A touchscreen on a treatment cart needs a frame that looks finished, hides the edge of the hole behind it and keeps gel out, 300 a year. The screen's glass is 226 × 320 mm, 3 mm thick with 38 mm corners; behind it is a case of 170 × 296 mm with 4 mm corners, on the same centre.

The cart's shell lies about 13 mm behind the glass's front. It comes to a shallow ridge at the middle of the 320 mm direction and falls back from there at about 2° to either side. A soft foam seal, 3 mm thick and 6 mm wide, runs on the shell round a 197 × 304 mm opening, shifted 4.5 mm up the slope, and wants about a third of squeeze. Hands lean on the edge, and it is wiped with disinfectant many times a day.

Glass in front and a falling shell behind call for a frame of changing depth, so it is milled from 6061, then polished and chromed to stand the wiping.

The outside is 244 × 344 mm with 48 mm corners and a 5 mm rounded front edge. That covers the seal on all sides. A rebate 3 mm deep, with 0.3 mm of gap, sets the glass flush, so no ledge collects gel. The gap itself would, so it is filled flush with silicone once the glass is bonded. The 172 × 298 mm opening clears the case by 1 mm a side and leaves a lip behind the glass's edge to bond it to.

The back is 11 mm behind the front in the middle and slopes at 2° to 16.5 mm at the ends. The middle 26 mm is flat, and there the shell's ridge comes up to 0.5 mm nearer. On the ridge the seal is thus squeezed from 3 to about 1.5 mm, by half instead of a third, which soft foam takes over so short a stretch. Beyond the flat the back stays parallel to the shell, and the seal is squeezed to about 2 mm.

The model, in CadQuery:

```python
"""Bezel."""

import math
import cadquery as cq

BEZEL, BEZEL_R, BEZEL_T, BEZEL_ROUND = (244, 344), 48, 11, 5
BEZEL_RIDGE, BEZEL_CROWN = 26, 2  # its back follows the shell's draft, from a flat middle
BEZEL_END = BEZEL_T + (BEZEL[1] - BEZEL_RIDGE) / 2 * math.tan(math.radians(BEZEL_CROWN))
GLASS = (226, 320)
GLASS_R = 38
GLASS_T = 3
DISPLAY = (170, 296)
DISPLAY_R = 4


def bezel_outlines():
    """Outside, the glass's rebate, and the opening."""
    return [
        cq.Sketch().rect(size[0] + 2 * gap, size[1] + 2 * gap).vertices().fillet(r + gap).reset()
        for size, r, gap in ((BEZEL, BEZEL_R, 0), (GLASS, GLASS_R, 0.3), (DISPLAY, DISPLAY_R, 1))
    ]


outside, rebate, opening = bezel_outlines()
ridge = BEZEL_RIDGE / 2
foot = ridge + BEZEL_T / math.tan(math.radians(BEZEL_CROWN))
back = (
    cq.Workplane("YZ")
    .polyline([(-foot, -2 * BEZEL_T), (foot, -2 * BEZEL_T), (ridge, -BEZEL_T), (-ridge, -BEZEL_T)])
    .close()
    .extrude(BEZEL[0], both=True)
)
bezel = (
    cq.Workplane("XY")
    .placeSketch(outside)
    .extrude(-BEZEL_END)
    .faces(">Z")
    .edges()
    .fillet(BEZEL_ROUND)
    .cut(back)
    .cut(cq.Workplane("XY").placeSketch(rebate).extrude(-GLASS_T))
    .cut(cq.Workplane("XY").placeSketch(opening).extrude(-BEZEL_END))
)

result = bezel
```
